In the emptying dock of a robot vacuum, a suction motor hangs under the dust bag's chamber. Air must enter the motor only from the chamber, and exhaust must leave only through the filter below.

Interfaces, all round one vertical axis:
- Chamber underside: flat, with inlet slots inside a 65 mm circle.
- Motor: 100 mm in diameter, flat top with a 3 mm edge radius, 3.5 mm below the chamber.
- Motor housing: its rim runs from 105 to 111.6 mm in diameter, level with the motor's top.
- Screw posts, 6.4 mm thick, stand on a 61 mm radius.

The motor weighs 1.1 kg and stands on a rubber foot. It has to be held down without passing its vibration to the chamber. The air is warm and dusty. The motor housing is opened only for repair. 50,000 are needed each year.

Two leaks have to be shut: from the housing past the motor's top back to its inlet, and from the housing out past its rim. Motor top and rim are level, so one flat ring covers both.

The ring is foam, 5 mm thick in a gap of 3.5 mm. The squeeze of 1.5 mm, or 30 %, takes up moulding tolerances and presses the motor onto its foot while it is switched off. Being soft, the foam also keeps the resting motor from touching the chamber.

The foam alone does not hold the motor down at full suction. With a blocked duct this 850 W motor draws about 20 kPa, which over the 80 mm hole lifts it with 100 N; its weight of 11 N and some 20 N from the soft foam fall 70 N short, so it rises off its foot and crushes the foam. So a stop is asked of the chamber's designer: a ring of solid rubber, 40 Shore A, 3 mm thick and 67 to 77 mm in diameter, glued under the chamber inside the foam ring, where it stays when the motor is changed. The motor meets it after 0.5 mm of lift, and does not leave its rubber foot, which holds it 8 mm deep. The missing 70 N squeeze the stop by less than 0.1 mm, so the foam keeps nearly 3 mm of its thickness. On the stop the motor swings at some 200 Hz, well below its 500 turns a second, so most of its vibration stays off the chamber. The chamber does not have this stop yet; until it does, a blocked duct still lifts the motor and crushes the foam.

The outside diameter of 112 mm covers the rim fully and stays 1.8 mm clear of the screw posts. The hole of 80 mm leaves the inlet slots free, and clears the stop by 1.5 mm all round. It still gives 7 mm of contact on the motor inside its rounded edge.

With parallel faces and two round cuts, the ring is stamped out of sheet with a steel-rule die.

The part in CadQuery (millimetres):

```python
"""Turbine seal. Lies on the motor and on the housing's rim, so that all air passes the fan and the exhaust filter."""

import cadquery as cq

TURBINE_D = 100

result = (
    cq.Workplane("XY")
    .circle((TURBINE_D + 12) / 2)
    .circle(80 / 2)  # the hole leaves room for the rubber stop asked of the chamber's designer, 77 mm in diameter
    .extrude(5)
)
```
